When the rover's upper body shell is lowered on to the lower one, its rim has to find its place unseen and stay flush. This piece belongs to the upper shell, one on each flank near the tail; the same piece must fit left and right, turned end for end.

With the seam between the shells as datum:
- a fixed guide hole of 8.3 mm, upright, starts 15 mm below the seam and is 28 mm deep, with a funnel at its mouth; its axis is 14 mm inside the lower shell's inner face;
- a foam seal lies against that face, 4 mm thick, from 10 mm below to 4 mm above the seam, and must not be touched;
- the upper shell is 3 mm ABS, curved, leaning inward as it rises, and may not be drilled.

It sees only the push of hands on the rim, outdoors. Needed: four a year.

With no hole allowed in the shell, the piece has to be bonded, and the bond needs a face that follows a curved wall. Printing in PA12 gives that face without a tool.

The pad is 20 mm wide and 20 mm high and starts 9 mm above the seam, so it clears the seal by 5 mm. It reaches 8 mm inward of the pin's axis and outward to the shell. Both halves of its width are alike, so that it sits the same way on either flank.

The pin is 8 mm thick and hangs 38 mm down from the pad. That brings its tip 29 mm below the seam, 14 mm into the guide hole, with 0.3 mm of play. A 2 mm chamfer on the tip works with the hole's funnel as the shell comes down. The pin's side stays 6 mm clear of the seal.

The part in FreeCAD (millimetres):

```python
"""Rear peg. The seam lies at z = 551; x runs outward from the rover's middle, and y = 0 is the middle of the pad's width."""

import math
import FreeCAD as App
import Part
from FreeCAD import Vector

SHELL_WALL = 3
RIM_Y, STAY_W, STAY_Z, PEG_Z, PEG_D, PEG_IN = (-130, 420), 20, (508, 536), (560, 580), 8, 14  # stays, which hold the guide holes, and pegs keep the rims in line
PEG_X = 242  # PEG_IN inward from the lower shell's inner face
CROWN_Z, CROWN_Y, CROWN_FALL = 754, -287, 0.06  # the flat crown starts here and falls toward the rear
# x and y at the seam, x and y at the crown, and the two exponents of the curve between
RIBS = [
    (258, 620, 130, 620, 3.5, 3.0),
    (260, 400, 130, 400, 3.5, 3.0),
    (262, 180, 130, 180, 3.5, 3.0),
    (263, -20, 130, 0, 3.5, 3.0),
    (263, -190, 128, -125, 3.4, 2.8),
    (256, -330, 118, -200, 3.0, 2.4),
    (238, -450, 100, -243, 2.6, 2.0),
    (212, -548, 80, -266, 2.3, 1.8),
    (176, -624, 60, -278, 2.1, 1.8),
    (126, -680, 40, -284, 2.0, 1.85),
    (65, -711, 20, -286, 2.0, 1.9),
    (0, -721, 0, -287, 2.0, 1.95),
]
RIB_STEPS, RIB_LEAN = 14, 0.16  # the lean gives the draft
SEAM_Z, SEAM_KNEE, SEAM_ARCS, SEAM_SLOPE = 551, -150, (1300, 560), 18  # the seam dips toward the nose on two arcs


def sin(degrees):
    return math.sin(math.radians(degrees))


def cos(degrees):
    return math.cos(math.radians(degrees))


def running_sum(values):
    """The sums of the values so far, from 0."""
    sums = [0.0]
    for value in values:
        sums.append(sums[-1] + value)
    return sums


def crown_z(y):
    return CROWN_Z - CROWN_FALL * (y - CROWN_Y)


def rib_points(seam, edge, across, up, skirt):
    """Points at even steps along one rib, from the level `skirt` past the seam to the edge of the flat crown."""
    shape = [(cos(a / 4) ** (2 / across) if a < 360 else 0, sin(a / 4) ** (2 / up)) for a in range(361)]
    shape = [(1, (skirt - seam.z) / (edge.z - seam.z)), *shape]
    shape = [((1 - RIB_LEAN) * u + RIB_LEAN * (1 - v), v) for u, v in shape]
    fine = [Vector(edge.x + (seam.x - edge.x) * u, edge.y + (seam.y - edge.y) * u, seam.z + (edge.z - seam.z) * v) for u, v in shape]
    run = running_sum((b - a).Length for a, b in zip(fine, fine[1:]))
    points = []
    for k in range(RIB_STEPS):
        s = run[-1] * k / RIB_STEPS
        i = sum(1 for r in run if r <= s) - 1
        points.append(fine[i] + (fine[i + 1] - fine[i]) * ((s - run[i]) / (run[i + 1] - run[i])))
    return points + [edge]


def spline(points, parameters):
    curve = Part.BSplineCurve()
    curve.interpolate(Points=points, Parameters=parameters)
    return curve.toShape()


def hull(inset):
    """The room inside a wall of the body above the seam, lofted through rings and running on past the seam."""
    skirt = seam_z(RIBS[-1][1]) - 15
    half = [rib_points(Vector(sx, sy, seam_z(sy)), Vector(cx, cy, crown_z(cy)), ca, cb, skirt)
            for sx, sy, cx, cy, ca, cb in RIBS]
    ribs = half + [[Vector(-p.x, p.y, p.z) for p in rib] for rib in half[-2::-1]]
    steps = running_sum((b[5] - a[5]).Length ** 0.75 for a, b in zip(ribs, ribs[1:]))
    wires = []
    for j in range(RIB_STEPS + 1):
        curve, points = spline([rib[j] for rib in ribs], steps), []
        for i, rib in enumerate(ribs):
            rise = rib[min(j + 1, RIB_STEPS)] - rib[max(j - 1, 0)]
            normal = rise.cross(curve.tangentAt(steps[i]))
            normal.normalize()
            moved = rib[j] - normal * inset
            if j == 0:
                moved = moved + rise * ((skirt - inset - moved.z) / rise.z)
            y = RIBS[0][1] + inset if i in (0, len(ribs) - 1) else moved.y
            points.append(Vector(moved.x, y, moved.z if j < RIB_STEPS else crown_z(y) - inset))
        wires.append(Part.Wire([spline(points, steps), Part.makeLine(points[-1], points[0])]))
    return Part.makeLoft(wires, True, False, False, 8)


SEAM_TURN = SEAM_KNEE - SEAM_ARCS[0] * sin(SEAM_SLOPE)
SEAM_LOW = (SEAM_KNEE - sum(SEAM_ARCS) * sin(SEAM_SLOPE), SEAM_Z - sum(SEAM_ARCS) * (1 - cos(SEAM_SLOPE)))


def seam_z(y):
    """Height of the seam between the shells."""
    if y > SEAM_TURN:
        return SEAM_Z - SEAM_ARCS[0] + math.sqrt(SEAM_ARCS[0] ** 2 - min(y - SEAM_KNEE, 0) ** 2)
    return SEAM_LOW[1] + SEAM_ARCS[1] - math.sqrt(SEAM_ARCS[1] ** 2 - (y - SEAM_LOW[0]) ** 2)


STAY_SCREW_Z = sum(STAY_Z) / 2


def make_rim_peg(y):
    """Bonded inside the upper shell."""
    low, back = PEG_Z[0], PEG_X - PEG_D
    half = Part.makeBox(4 * PEG_IN, STAY_W / 2, PEG_Z[1] - low, Vector(back, 0, low))
    half = half.common(hull(SHELL_WALL).translated(Vector(0, -y, 0)))
    pad = half.fuse(half.mirror(Vector(0, 0, 0), Vector(0, 1, 0))).removeSplitter()  # so that it fits either flank
    rod = Part.makeCylinder(PEG_D / 2, low - STAY_SCREW_Z, Vector(PEG_X, 0, STAY_SCREW_Z))
    rod = rod.makeChamfer(2, [e for e in rod.Edges if e.BoundBox.ZMax < STAY_SCREW_Z + 1])
    return pad.fuse(rod).removeSplitter()


result = make_rim_peg(RIM_Y[1])
Part.show(result)
```
